- The plate on which a film camera of up to 35 kg stands in a remote head; the head tilts it by up to 135° either way.
- Datum: lens axis. The camera's base is 104 mm below it.
- Camera: two 3/8-16 screws on the centre line, 55 mm apart, fitted from below: one 10 mm ahead of the uprights' middle, one 45 mm behind it. Their heads are 22 mm across, and 10 mm of plate suits their length.
- Accessories: two 15 mm rods, 100 mm apart, 118 mm below the lens axis, running fore and aft. They must slide and lock.
- Support: an upright plate at each side, inner faces 132 mm apart, each with two M5 × 16 screws at rod height, 56 mm apart. The uprights are 8 mm thick and reach 40 mm fore and aft of their middle.
- Every kilogram here costs two of ballast.
- 12 a year.

Rods and camera screws want different thicknesses. A 15 mm rod needs a deep edge; the camera screws suit 10 mm. The plate is therefore 28 mm thick at its rim and pocketed from below to 10 mm.

The pocket, 72 × 128 mm, also gives the 22 mm screw heads room and saves about 0.45 kg, worth 0.9 kg of ballast. About 6.5 mm of metal stays round each rod: above, below and toward the pocket.

The rod bores are 15.1 mm and run the full 140 mm, so the rods slide without rocking. Each is locked by two M5 set screws from the side. The uprights' screws use the same row of threads and end 0.5 mm short of the rods.

With the camera tilted by 90°, its weight acts about 104 mm from the plate: 36 N m, or 650 N on a screw pitch of 55 mm.

The plate is sawn from 30 mm 6061 flat bar and milled to 28 mm thick, and to 132 mm across the sides on which the uprights bear. Then the pocket is milled and the holes are made.

The model, in OpenSCAD:

```openscad
// Camera plate.

$fn = 96;

eps = 0.01;
SLIP = 0.1;  // round a tube or pin in its bore
PLATFORM_X = 66;
CAMERA_PLATE_Z = [-132, -104];
CAMERA_PLATE_Y = 70;
ROD_D = 15;
ROD_X = 50;
ROD_Z = -118;
CAMERA_SCREWS_Y = [-10, 45];

plate_height = CAMERA_PLATE_Z[1] - CAMERA_PLATE_Z[0];
roof = 10;  // left above the pocket

module panel(size, radius) {
    offset(r = radius)
        square([size[0] - 2 * radius, size[1] - 2 * radius], center = true);
}

difference() {
    translate([-PLATFORM_X, -CAMERA_PLATE_Y, CAMERA_PLATE_Z[0]])
        cube([2 * PLATFORM_X, 2 * CAMERA_PLATE_Y, plate_height]);

    // Pocket, open at the bottom
    translate([0, 0, CAMERA_PLATE_Z[0] - eps])
        linear_extrude(plate_height - roof + eps)
            panel([2 * 36, 2 * (CAMERA_PLATE_Y - 6)], 8);

    // Camera screws
    for (y = CAMERA_SCREWS_Y)
        translate([0, y, CAMERA_PLATE_Z[1] - roof - eps])
            cylinder(d = 10, h = roof + 2 * eps);

    // Rod bores
    for (x = [-ROD_X, ROD_X])
        translate([x, 0, ROD_Z])
            rotate([90, 0, 0])
                cylinder(d = ROD_D + SLIP, h = 2 * CAMERA_PLATE_Y + 2 * eps, center = true);

    // Clamping screws, from each side into the rod bores
    for (side = [-1, 1], y = [-56, -28, 28, 56])
        translate([side * ROD_X, y, ROD_Z])
            rotate([0, side * 90, 0])
                cylinder(d = 5, h = PLATFORM_X - ROD_X + eps);
}
```
